- Holds the front laser scanner of a driverless truck, 0.4 kg, across the open top of the battery bay.
- Heights above floor; other sizes from the scanner's upright axis.
- Scanner: base 76 square, underside at 217, M4 threads 8 deep at ±28 both ways. At that height its window looks out just above the hatch.
- The bay is 200 wide. The frame's top plate, upper face at 231, borders it on both sides, with M5 threads at ±107 across and ±25 along.
- The battery's lid is at 202.8, directly below.
- The bracket must lift out, scanner attached, through an opening 252 wide that reaches 49 forward and 134 back.
- The scanner must stay level on rough floors.
- 300 a year.

The scanner's seat is 14 mm lower than the frame it hangs from, and the battery is just beneath. A strip bent to a hat shape bridges that step: its floor lies at 217 mm and its two feet rest on the top plate.

I use 3.04 mm S235, laser cut and bent four times. The strip is 80 mm wide, a little more than the scanner's base, so all four of its screws sit on flat metal. The upright walls are 194 mm apart outside and drop into the bay with 3 mm to spare on each side.

Four 4.5 mm holes let M4 screws enter from below; their heads stay 7 mm above the battery. Four 5.5 mm holes in the feet take M5 screws from above, where a key can reach them. The feet end 113 mm from the middle, so bracket and scanner lift out together.

The model, in build123d:

```python
"""Scanner bracket."""

from build123d import *

T3 = 3.04
CLEAR = {3: 3.4, 4: 4.5, 5: 5.5, 6: 6.6, 8: 9, 10: 11}  # clearance holes, ISO 273
SCANNER_Y = -207
SCANNER_Z = 217
LIDAR_SCREWS = [(x, y) for x in (-28, 28) for y in (-28, 28)]
TOP_Z = 231
BAY_X = 100
STRAP_Y = -153
HAT_X, HAT_END, HAT_SCREW = BAY_X - 6, BAY_X + 13, BAY_X + 7  # hat brackets across the battery bay
BRACKET_W = 80


def shifted(points, x=0, y=0):
    return [(p[0] + x, p[1] + y) for p in points]


def outline(points, r=0, plane=Plane.XY):
    area = sum(p[0] * q[1] - p[1] * q[0] for p, q in zip(points, points[1:] + points[:1]))
    with BuildSketch(plane) as shape:
        Polygon(*(points if area > 0 else points[::-1]), align=None)
        if r:
            fillet(shape.vertices(), r)
    return shape.sketch


def beside(points, gap):
    """The line that runs gap to the right of a line of straights."""
    ways = [(Vector(q) - Vector(p)).normalized() for p, q in zip(points, points[1:])]
    sides = [Vector(w.Y, -w.X) for w in ways]
    moved = [Vector(p) + (a + b) * gap / (1 + a.dot(b)) for p, a, b in zip(points, sides[:1] + sides, sides + sides[-1:])]
    return [(p.X, p.Y) for p in moved]


def bent(points, t, r, plane=Plane.XY):
    """Section of bent sheet: one face runs along the points, the other t to their right; r is the inside radius."""
    other = beside(points, t)
    with BuildSketch(plane) as section:
        add(outline(points + other[::-1]))
        for k in range(1, len(points) - 1):
            left = (Vector(points[k]) - Vector(points[k - 1])).cross(Vector(points[k + 1]) - Vector(points[k])).Z > 0
            for corner, radius in ((points[k], r + t * (not left)), (other[k], r + t * left)):
                fillet(section.vertices().sort_by_distance(Vector(corner))[0], radius)
    return section.sketch


def holes(points, d, plane=Plane.XY):
    with Locations(*[plane.location * Pos(*p) for p in points]):
        Hole(d / 2)


HAT_SCREWS = [(x, y) for y in (STRAP_Y, SCANNER_Y - 25, SCANNER_Y + 25) for x in (-HAT_SCREW, HAT_SCREW)]


def hat(floor, width):
    """A strip that hangs across the battery bay, with the underside of its floor at that height."""
    half = [(HAT_X, floor + T3), (HAT_X, TOP_Z + T3), (HAT_END, TOP_Z + T3)]
    extrude(bent([(-x, z) for x, z in reversed(half)] + half, T3, T3, Plane.XZ), width / 2, both=True)


with BuildPart() as bracket:
    hat(SCANNER_Z - T3, BRACKET_W)
    holes(shifted(HAT_SCREWS[2:], 0, -SCANNER_Y), CLEAR[5])
    holes(LIDAR_SCREWS, CLEAR[4])

result = bracket.part
```
